Guided vehicles run on smooth indoor floors, and this is the running surface of their drive wheel.

Heights are from the wheel's outer face.

- Wheel diameter 160.
- Aluminium rim beneath: radius 60.7 at height 12, widening evenly to 61.7 at 50, then a flange of radius 66 from 50 to 54, with a radius of 1 in the corner between them.
- Six round bosses stand half out of the rim on radius 61, from 40 to 51, with radius 3.8 at the foot and 4.2 at the top.
- Free width for the tread: from 5 to 60.
- Load 750 N, trebled for an instant at floor joints, with 250 N sideways.
- Drive and braking torque up to 15 N m; speed up to 2.9 m/s.
- It must never creep round or off the rim.
- 6,000 a year.

Cast polyurethane rubber of 90 Shore A carries the load without flattening much and wears slowly. It is cured directly on the primed rim, so the bond covers the whole inner face and no fit has to be held.

At 15 N m the bond sees 15/0.061 = 246 N over about 14,500 mm², or 0.02 MPa. The bosses, which the rubber surrounds, still block creep if the bond fails locally.

The tread is 42 wide, from 12 to the top of the flange at 54. It is about 19 thick over the rim and 14 over the flange.

The running face is crowned by 0.3, highest in the middle. The mould parts there, and both halves draw off freely. The side faces lie across the draw and need no taper for it; they lean in by 1 toward the outside to give the rubber room to bulge under load. Both running edges are rounded to 2.5, so they don't tear at floor joints.

CAD program (FreeCAD, mm):

```python
"""Tread."""

import math

import FreeCAD as App
import Part
from FreeCAD import Vector

TREAD_R, TREAD_Z0, TREAD_Z1 = 80, 12, 54
TREAD_SLOPE, TREAD_CROWN, TREAD_EDGE = 1, 0.3, 2.5
FLANGE_R = 66
SCREW_R, SCREWS = 61, 6
SHELL_STEP_Z = 5
SHELL_FOOT_R, SHELL_NECK_R, SHELL_FLANGE_Z = 60.5, 61.7, 50
LUG_R, LUG_TIP_R, LUG_Z, LUG_H = 4.2, 3.8, 40, 11
SHELL_NECK = (SHELL_NECK_R, SHELL_FLANGE_Z, 1)
TREAD_FOOT = (SHELL_FOOT_R + (SHELL_NECK_R - SHELL_FOOT_R) * (TREAD_Z0 - SHELL_STEP_Z) / (SHELL_FLANGE_Z - SHELL_STEP_Z), TREAD_Z0)


def tread_section(inside):
    """The crowned tread; inside: the corners that close it, from its top edge round to its foot."""
    edge = TREAD_R - TREAD_CROWN
    middle = (TREAD_Z0 + TREAD_Z1) / 2

    # The crown's circle
    half = (TREAD_Z1 - TREAD_Z0) / 2 - TREAD_SLOPE
    crown_r = (half**2 + TREAD_CROWN**2) / (2 * TREAD_CROWN)
    crown_center = Vector(TREAD_R - crown_r, 0, middle)

    # The rounded top edge, tangent to the slope and to the crown
    corner = Vector(edge, 0, TREAD_Z1 - TREAD_SLOPE)
    slope = (Vector(FLANGE_R, 0, TREAD_Z1) - corner).normalize()
    inward = Vector(-slope.z, 0, slope.x)
    offset = corner + inward * TREAD_EDGE - crown_center
    along = offset.dot(slope)
    setback = -along - math.sqrt(along**2 - offset.dot(offset) + (crown_r - TREAD_EDGE)**2)
    center = corner + inward * TREAD_EDGE + slope * setback
    on_slope = corner + slope * setback
    on_edge = center + (corner - center).normalize() * TREAD_EDGE
    on_crown = crown_center + (center - crown_center).normalize() * crown_r

    # The bottom edge mirrors the top edge
    low_slope, low_edge, low_crown = [Vector(p.x, 0, 2 * middle - p.z) for p in (on_slope, on_edge, on_crown)]

    corners = [(FLANGE_R, TREAD_Z1), *inside, TREAD_FOOT, (FLANGE_R, TREAD_Z0)]
    points = [on_slope] + [Vector(c[0], 0, c[1]) for c in corners] + [low_slope]
    edges = []
    start = on_slope
    for i, c in enumerate(corners, 1):
        point = points[i]
        if len(c) == 3:
            radius = c[2]
            a = (points[i - 1] - point).normalize()
            b = (points[i + 1] - point).normalize()
            angle = a.getAngle(b) / 2
            length = radius / math.tan(angle)
            mid = point + (a + b).normalize() * (radius / math.sin(angle) - radius)
            first, last = point + a * length, point + b * length
            edges.append(Part.LineSegment(start, first).toShape())
            edges.append(Part.Arc(first, mid, last).toShape())
            start = last
        else:
            edges.append(Part.LineSegment(start, point).toShape())
            start = point
    edges.append(Part.LineSegment(start, low_slope).toShape())
    edges.append(Part.Arc(low_slope, low_edge, low_crown).toShape())
    edges.append(Part.Arc(low_crown, Vector(TREAD_R, 0, middle), on_crown).toShape())
    edges.append(Part.Arc(on_crown, on_edge, on_slope).toShape())
    return Part.Face(Part.Wire(edges))


section = tread_section([(FLANGE_R, SHELL_FLANGE_Z), SHELL_NECK])
tread = section.revolve(Vector(0, 0, 0), Vector(0, 0, 1), 360)
lug = Part.makeCone(LUG_TIP_R, LUG_R, LUG_H, Vector(SCREW_R, 0, LUG_Z))
for i in range(SCREWS):
    tread = tread.cut(lug.rotated(Vector(0, 0, 0), Vector(0, 0, 1), i * 360 / SCREWS))

result = tread
Part.show(result)
```
